The column of a mobile X-ray unit turns on a crossed roller bearing. This part joins column, bearing and drive. Heights are from the bearing's top face, x and y from its axis.

- Bearing: the inner ring has an 80 bore and ten M5 threads on a 97 circle. The fixed outer ring begins at 124 across.
- Drive: a module 2, 20 degree gear with 85 teeth, 185 away, its teeth at 4 to 20 high. Up to 100 N m.
- Column: a 130 x 176 base at height 20, with M10 bolts at (±40, ±72). It brings 350 N m from its arm's weight, and 620 with 200 N more on the arm's end, 1.34 m out.
- A fixed slip ring case, 68 across, stands in the middle. Its rotor hangs on two M4 screws on an 84 circle.
- End stop: a steel block hangs below, its top at 2.5 so that it passes under the drive gear. It has a 6 mm pin at x = 91 and two M6 threads at x = 90, y = ±11, and pushes with 2.4 kN.
- 150 a year.

One piece of C45 can be gear, flange and bearing seat, so that no joint adds play. It is turned, drilled and hobbed.

The 185 centre distance and the 85 teeth fix 100 teeth, a pitch circle of 200. The drive's 100 N m put 1,000 N on a tooth; at 16 wide this gives 1,000 / (16 x 2 x 0.45) = 70 MPa.

Below, a 79.96 spigot centres the part in the bearing. Only a seat of 112 across touches the inner ring. Outside it the underside steps up by 2.5, which clears the fixed ring and gives the stop block its level.

Ten M5 screws carry the tipping moment with 4 x 620 / (10 x 0.097) = 2.6 kN each. Their heads are sunk by 6, since the column's base stands over them. The 72 bore clears the slip ring's case by 2 all round. The M10 threads end 10 inside the teeth's roots. The stop's pin sees 2,400 / 28 = 85 MPa of shear.

The part in CadQuery (millimetres):

```python
"""Turntable. z = 0 is the underside of the teeth, 4 above the bearing's top face."""

import math
import cadquery as cq

SLEWING_N = 10  # holes in each ring
SLEWING_PCI = 97  # inner ring's holes' circle
MODULE = 2
TEETH = 100
GEAR_W = 16
BACKLASH = 0.05
STRIKER_DROP = 1.5  # the turntable's underside stands this far below its teeth, so that the striker passes under the idler
TURNTABLE = [(36, -8), (39.5, -8), (39.98, -7.5), (39.98, -4), (56, -4), (56, -STRIKER_DROP), (96, -STRIKER_DROP), (96, 0), (36, 0)]
STRIKER_PIN = (91, 0)
STRIKER_SCREWS = [(90, -11), (90, 11)]
ROTOR_SCREWS = (84, 2, 18)
FOOT_BOLTS = [(x, y) for x in (-40, 40) for y in (-72, 72)]
CLEAR = {5: 5.5, 6: 6.6}


def polar(r, angle):
    return r * math.cos(math.radians(angle)), r * math.sin(math.radians(angle))


def gear(teeth, module=MODULE, backlash=BACKLASH):
    """An involute spur gear of 20 degrees with a tooth on +x."""
    pitch_r = module * teeth / 2
    base, root, tip = pitch_r * math.cos(math.radians(20)), pitch_r - 1.25 * module, pitch_r + module

    def involute(r):
        a = math.acos(base / r)
        return math.degrees(math.tan(a) - a)

    def half(r):
        return math.degrees((math.pi * module / 2 - backlash) / (2 * pitch_r)) + involute(pitch_r) - involute(r)

    profile = cq.Workplane("XY")
    for k in range(teeth):
        at = 360 * k / teeth
        up, down = ([polar(r, at + s * half(r)) for r in (root, (2 * root + tip) / 3, tip)] for s in (-1, 1))
        profile = profile.lineTo(*up[0]) if k else profile.moveTo(*up[0])
        profile = profile.threePointArc(up[1], up[2]).lineTo(*down[2]).threePointArc(down[1], down[0])
    return profile.close()


def make_turntable():
    pcd, count, first = ROTOR_SCREWS
    hub = cq.Workplane("XZ").polyline(TURNTABLE).close().revolve(360, (0, 0), (0, 1))
    return (
        gear(TEETH)
        .circle(36)
        .extrude(GEAR_W)
        .union(hub)
        .faces(">Z")
        .workplane(origin=(0, 0, GEAR_W))
        .polarArray(SLEWING_PCI / 2, 0, 360, SLEWING_N)
        .cboreHole(CLEAR[5], 10, 6, GEAR_W + 4)
        .pushPoints(FOOT_BOLTS)
        .hole(10, GEAR_W + STRIKER_DROP)
        .polarArray(pcd / 2, first, 360, count)
        .hole(4, 12)
        .pushPoints([STRIKER_PIN])
        .hole(5.98, GEAR_W + STRIKER_DROP)
        .pushPoints(STRIKER_SCREWS)
        .hole(CLEAR[6], GEAR_W + STRIKER_DROP)
    )


result = make_turntable()
```
